A hollow shaft carries the bending drive through a robot's forearm, with a second, 16 mm shaft turning inside it. Positions are distances from the wrist's centre.

Outside:
- mitre gear, 30 mm bore, keyed: 30.5 to 52
- bearing 30 × 62 × 16: 52 to 68
- 35 mm lip seals: 71 to 78 and 728 to 735, both fitted from the rear
- bearing 30 × 42 × 7: 852 to 859
- spur gear, 30 mm bore, keyed, held by a circlip: 859 to 876

Inside, for the second shaft:
- 24 mm bearings: 30 to 40 and 875 to 880, with a 1.6 mm spring before the last
- 3 mm seal, 21 mm outside: 41 to 44
- 21 mm bearings: 142 to 146 and 764 to 768

The rear end must stop at 880. Both keys are 5 × 5 × 10. Torque peaks at 16 N m, speed at 3,300 rpm. 400 a year.

Whirl and seal wear shape this tube; torque hardly loads it. It is 42CrMo4 drawn tube, 850 mm long, with only its ends turned. The outside is induction hardened from one seal's track to the other's and ground together with the bearing seats, so that they run true.

Between the bearings it is 34.9 mm across with a 20 mm bore. Over 795 mm, (π/2L²)√(EI/m) gives about 7,800 rpm alone, and some 6,800 with the inner shaft's mass: twice the running speed. The 20 bore clears that shaft by 2 mm.

The ends step down to 30 mm, and the shoulders locate both bearings. At the rear a 20° cone from 34.9 to 32 opens the seals as they slide on.

The bore widens to 21 for 120 mm at each end, and to 24 at the very ends. The keyways must miss those 24 mm seats, where no wall would remain. Over the 21 bore they leave 1.5 mm, the tube's weakest place, where the peak torque gives about 11 MPa of shear: still little for this steel.

The model, in FreeCAD:

```python
"""Bend tube. z = 0 is its front end, 30 mm from the wrist's centre, and z runs toward the rear."""

import math

import FreeCAD as App
import Part
from FreeCAD import Vector

FOREARM = 1022  # the elbow's axis to the wrist's centre, along the forearm
LIGHT_GRIP = 0.01


def slope(length, angle):
    return length * math.tan(math.radians(angle))


KEY = (5, 3)  # DIN 6885: width, depth in shaft
CIRCLIP = (28.6, 1.6)  # DIN 471: groove, groove width
LEAD_IN = 20  # the angle of the cone that opens a lip seal, DIN 3760
WRIST_WHEEL_WIDTH = 14


def lathe(points):
    """The solid that an outline of (diameter, z) sweeps about the z axis."""
    outline = [Vector(d / 2, 0, z) for d, z in points]
    face = Part.Face(Part.makePolygon(outline + outline[:1]))
    return face.revolve(Vector(0, 0, 0), Vector(0, 0, 1), 360)


def keyway(shaft, middle, length):
    """A closed keyway along z in the +x side of a shaft."""
    width, depth = KEY
    r = width / 2
    x = shaft / 2 - depth
    low, high = middle - length / 2 + r, middle + length / 2 - r
    outline = Part.Wire([
        Part.LineSegment(Vector(x, r, low), Vector(x, r, high)).toShape(),
        Part.Arc(Vector(x, r, high), Vector(x, 0, high + r), Vector(x, -r, high)).toShape(),
        Part.LineSegment(Vector(x, -r, high), Vector(x, -r, low)).toShape(),
        Part.Arc(Vector(x, -r, low), Vector(x, 0, low - r), Vector(x, r, low)).toShape(),
    ])
    return Part.Face(outline).extrude(Vector(depth + 1, 0, 0))


def lead_in(rise):
    """The length of a seal's lead-in cone that rises so much in diameter."""
    return round(rise / 2 / slope(1, LEAD_IN))


NECK_BEARING, NECK_BEARING_X = (30, 62, 16), 52  # 6206
EDGE = 0.5  # the chamfer of the tube's edges

SMALL_BEARING = (15, 24, 5)
STEADY_BEARING = (15, 21, 4)
TUBE_BEARING = (30, 42, 7)
BEND_TUBE_D = 35
BEND_TUBE_BORE = 20
SHIM = (12, 18, 1)
WAVE_SPRING = (19.6, 23.6, 1.6)  # as fitted; it draws the inner shaft back on to its front bearings, the way that its teeth push it
TUBE_JOURNAL = TUBE_BEARING[0] + LIGHT_GRIP
GEAR_PLANES = -182, -160, -141  # the front faces of three gears' teeth, from the elbow's axis; the second gear is this tube's
TUBE_BEARING_X, TRACK_D, TRACK_TIP = -170, BEND_TUBE_D - 0.1, 32  # the tube is ground from end to end, and both its seals come on over a cone at the rear
BEND_TIP = 30
BEND_TUBE_LENGTH = FOREARM - BEND_TIP + GEAR_PLANES[2] - SHIM[2]
STEADY_SEAT = 120


def on_tube(x):
    return FOREARM - BEND_TIP + x


neck_end = NECK_BEARING_X + NECK_BEARING[2] - BEND_TIP
track_end = on_tube(TUBE_BEARING_X)
clip = on_tube(GEAR_PLANES[1] + WRIST_WHEEL_WIDTH)
front_seat = 2 * SMALL_BEARING[2]
rear_seat = BEND_TUBE_LENGTH - SMALL_BEARING[2] - WAVE_SPRING[2]

BEND_TUBE = [
    # outside, from the front end to the rear
    (TUBE_JOURNAL - 2 * EDGE, 0),
    (TUBE_JOURNAL, EDGE),
    (TUBE_JOURNAL, neck_end),
    (TRACK_D - 2 * EDGE, neck_end),
    (TRACK_D, neck_end + EDGE),
    (TRACK_D, track_end - lead_in(TRACK_D - TRACK_TIP)),
    (TRACK_TIP, track_end),
    (TUBE_JOURNAL, track_end),
    # the circlip's groove
    (TUBE_JOURNAL, clip),
    (CIRCLIP[0], clip),
    (CIRCLIP[0], clip + CIRCLIP[1]),
    (TUBE_JOURNAL, clip + CIRCLIP[1]),
    (TUBE_JOURNAL, BEND_TUBE_LENGTH - EDGE),
    (TUBE_JOURNAL - 2 * EDGE, BEND_TUBE_LENGTH),
    # inside, from the rear end to the front
    (SMALL_BEARING[1] + 2 * EDGE, BEND_TUBE_LENGTH),
    (SMALL_BEARING[1], BEND_TUBE_LENGTH - EDGE),
    (SMALL_BEARING[1], rear_seat),
    (STEADY_BEARING[1] + 2 * EDGE, rear_seat),
    (STEADY_BEARING[1], rear_seat - EDGE),
    (STEADY_BEARING[1], BEND_TUBE_LENGTH - STEADY_SEAT),
    (BEND_TUBE_BORE, BEND_TUBE_LENGTH - STEADY_SEAT),
    (BEND_TUBE_BORE, STEADY_SEAT),
    (STEADY_BEARING[1], STEADY_SEAT),
    (STEADY_BEARING[1], front_seat + EDGE),
    (STEADY_BEARING[1] + 2 * EDGE, front_seat),
    (SMALL_BEARING[1], front_seat),
    (SMALL_BEARING[1], EDGE),
    (SMALL_BEARING[1] + 2 * EDGE, 0),
]
TUBE_KEY = 10
BEND_TUBE_KEYS = [keyway(30, 16.5, TUBE_KEY), keyway(30, on_tube(GEAR_PLANES[1] + 4), TUBE_KEY)]

result = lathe(BEND_TUBE).cut(BEND_TUBE_KEYS)
Part.show(result)
```
